Two laser tubes lie in a long steel box with a hinged lid. The part wanted here closes one end of that box.

Positions are from the middle of its lower edge and its outer face:
- The front and rear walls are thin steel, 398 mm high, with outer faces 480 mm apart. They end against the inside of this part.
- Each wall has a rim at the top, turned 25 mm inward.
- A floor sheet meets it 50 mm up.
- The closed lid is level with the top and begins 38 mm in from the outer face. The gap to it should be about 3 mm.
- It must stop stray infrared laser light and keep the walls square while the lid is opened.
- 400 a year.

Steel sheet stops the laser's light at any practical thickness, so stiffness and tight joints decide the shape. I use 1.2 mm DC01, cut by laser and folded at the top, then welded to both walls and the floor.

The plate covers the full 480 mm, so the walls butt against its inside and each corner is one straight outside seam. As a flat diaphragm in its own plane, it keeps the walls square.

The top edge would be the weak, open one. It is turned inward as a rim 35 mm deep, which stiffens it and leaves the 3 mm gap to the lid. The rim is only 429 mm long: it fits between the rims of the two walls with 0.5 mm at each side, so all three lie level at 398 mm without overlapping. Over the outer 25 mm at each side the plate itself rises to 398 mm and covers the ends of the walls' rims; its top corners are rounded to 2.4 mm, like the walls' bends. If it stopped at 395.6 mm, where its own rim starts to bend, stray light would get out at the top corners: the underside of each wall's 1.2 mm rim is at 396.8 mm, which would leave a slot 1.2 mm high and about 24 mm wide. The 0.5 mm joints beside the rim are welded shut, also to keep the light in. The box is powder coated after welding.

CAD program (FreeCAD, mm):

```python
"""Box end, lying on its outer face: y is up in the box, and z points into it."""

import math

import FreeCAD as App
import Part
from FreeCAD import Vector

SHEET = 1.2
DECK_Z = 802
TOP_Z = 1200
BOX_D = 480
BOX_RIM = 25
BOX_END_RIM = 35
BOX_H = TOP_Z - DECK_Z
RIGHT = Vector(1, 0, 0)

# its top corners cover the ends of the walls' rims, and are rounded like their bends
plate = Part.makeBox(BOX_D, BOX_H, SHEET, Vector(-BOX_D / 2, 0, 0))
corners = [e for e in plate.Edges if e.Length < 2 * SHEET and e.CenterOfMass.y > BOX_H / 2]
plate = plate.makeFillet(2 * SHEET, corners)

# room for the rim's bend; the 0.5 joints beside it are welded shut
edge = BOX_H - 2 * SHEET
room = Part.makeBox(BOX_D - 2 * BOX_RIM, 4 * SHEET, 3 * SHEET, Vector(-BOX_D / 2 + BOX_RIM, edge, -SHEET))
plate = plate.cut(room)

half = BOX_D / 2 - BOX_RIM - 0.5


def at(y, z):
    """A point of the rim's section, with y from the edge of the plate."""
    return Vector(-half, edge + y, z)


def bend(radius):
    """Quarter circle from the plate up into the rim."""
    d = radius * math.sqrt(0.5)
    return Part.Arc(at(0, 2 * SHEET - radius), at(d, 2 * SHEET - d), at(radius, 2 * SHEET)).toShape()


section = Part.Wire([
    bend(2 * SHEET),
    Part.LineSegment(at(2 * SHEET, 2 * SHEET), at(2 * SHEET, BOX_END_RIM)).toShape(),
    Part.LineSegment(at(2 * SHEET, BOX_END_RIM), at(SHEET, BOX_END_RIM)).toShape(),
    Part.LineSegment(at(SHEET, BOX_END_RIM), at(SHEET, 2 * SHEET)).toShape(),
    bend(SHEET),
    Part.LineSegment(at(0, SHEET), at(0, 0)).toShape(),
])
rim = Part.Face(section).extrude(RIGHT * (2 * half))

result = plate.fuse(rim).removeSplitter()
Part.show(result)
```
